Please design the cover that closes the wiring room of an outdoor gas meter. The installer takes it off to connect the field cable. It must open by gloved hand or, when stuck, with a flat bar 10 mm wide laid across it.

It screws on to a round aluminium housing. Distances are from the housing's shoulder, outwards along the cover's axis:
- The shoulder is 100 mm in diameter; the cover seats on it.
- From 0 to 4 mm there is a groove 86 mm in diameter, holding an 86 x 3 O-ring.
- From 4 to 16 mm there is a male M90 x 1.5 thread, where the housing ends. Field wires may loop a little beyond it.
- The cover may reach 70 mm at most.

Surroundings: rain and dust to IP65, -20 to 45 °C. There is no pressure inside. Plan on 3,000 covers a year.

Hand grip, a bar slot and a rain-tight thread all go into one cup. It is die-cast in A380, because the ribs and rim then come with the casting; only the skirt, seal seat and thread are turned. Powder coat protects the outside.

- **Seal:** a smooth 90.8 mm seat, 5 mm deep, squeezes the 3 mm O-ring to 2.4 mm, or 20%. The ring seals radially, so this doesn't depend on how hard the cover is tightened. A chamfer at the mouth leads the ring in.
- **Thread:** M90 x 1.5 from 5 to 19 mm. It runs 3 mm past the housing's end, so the cover seats on the shoulder first.
- **Depth:** 26.5 mm inside, which leaves 10.5 mm beyond the housing for wires.
- **Grip:** 48 ribs, about 2 mm high, on an outside of 104 mm.
- **Bar slot:** 11 mm wide, cut across a rim that stands 4 mm above the end face. The 3.5 mm floor keeps its full thickness.

The part in CadQuery (millimetres):

```python
"""Rear cover."""

import math
import cadquery as cq

M90 = 90  # thread diameter
EDGE = 0.5  # usual chamfer
STOCK = 0.6
BEVEL = 1.2
COVER_D, FRONT_L, REAR_L, SHOULDER_R, SKIRT = 104, 44, 30, 9, 4
RIBS, RIB_W, RIB_H = 48, 4, 2
SIGHT_Z = 38
DISH_D = 80
BAR_SLOT = 11
BAR_RIM, BAR_RIM_D = 4, (76, 68)  # slotted rim on the rear cover
RING_SEAT_D = 90.8
RING_SEAT_L = 5
COVER_BORE = 88.4
REAR_FLOOR = 26.5
REAR_THREAD = 19


def turned(outside, inside=None):
    """Turned solid between two outlines (diameter, z) that run the same way; without an inside it is solid to the axis."""
    points = outside + (inside or [(0, outside[0][1]), (0, outside[-1][1])])[::-1]
    return (
        cq.Workplane("XZ")
        .polyline([(d / 2, z) for d, z in points])
        .close()
        .revolve(360, (0, 0, 0), (0, 1, 0))
    )


def cover_casting(length, floor):
    top_d, core_d, floor_d = COVER_D - 1.5, COVER_D - 2 * RIB_H, COVER_BORE - 3 * STOCK
    rib_top = RIB_W / 2 - length * math.tan(math.radians(1))
    envelope = (
        turned([(COVER_D - 0.2, 0), (top_d, length - 0.3)])
        .faces(">Z").edges().fillet(SHOULDER_R)
    )
    rib = (
        cq.Workplane("YZ", origin=(DISH_D / 2, 0, 0))
        .polyline([(-RIB_W / 2, 0), (RIB_W / 2, 0), (rib_top, length), (-rib_top, length)])
        .close()
        .extrude(COVER_D)
        .intersect(envelope)
        .val()
    )
    ribs = (
        cq.Workplane("XY")
        .polarArray(0, 180 / RIBS, 360, RIBS)
        .eachpoint(lambda loc: rib.moved(loc))
    )
    return (
        turned([(COVER_D + 0.2, -STOCK), (COVER_D - 0.1, SKIRT), (core_d, SKIRT + 1), (top_d - 2 * RIB_H, length)])
        .faces(">Z").edges().fillet(SHOULDER_R)
        .union(ribs)
        .cut(turned([(COVER_BORE - STOCK, -STOCK), (floor_d, floor - BEVEL), (floor_d - 2 * BEVEL, floor)]))
    )


def bar_slot(floor):
    """Takes a bar across a cover, to undo it."""
    return (
        cq.Workplane("XY", origin=(0, 0, floor + EDGE))
        .rect(2 * COVER_D, BAR_SLOT)
        .extrude(FRONT_L - SIGHT_Z, taper=-3)
    )


def rear_cover_casting():
    flank = [(2 * BEVEL, 0), (0, BEVEL), (-EDGE, BAR_RIM - EDGE), (-3 * EDGE, BAR_RIM)]
    rim = [[(d + way * wider, REAR_L + z) for wider, z in flank] for d, way in zip(BAR_RIM_D, (1, -1))]
    return cover_casting(REAR_L, REAR_FLOOR).union(turned(*rim)).cut(bar_slot(REAR_L))


def cover_bore(thread, floor):
    return [(RING_SEAT_D + 1, 0), (RING_SEAT_D, 0.8), (RING_SEAT_D, RING_SEAT_L), (M90, RING_SEAT_L), (M90, thread), (COVER_BORE, thread), (COVER_BORE, floor)]


COVER_SKIRT = [(COVER_D - 2, 0), (COVER_D - 1, EDGE), (COVER_D - 1, SKIRT - 1), (COVER_D + 2, SKIRT - 1)]
REAR_BORE = cover_bore(REAR_THREAD, REAR_THREAD + 4)

result = (
    rear_cover_casting()
    .intersect(turned(COVER_SKIRT + [(COVER_D + 2, FRONT_L + 1)]))
    .cut(turned(REAR_BORE))
)
```
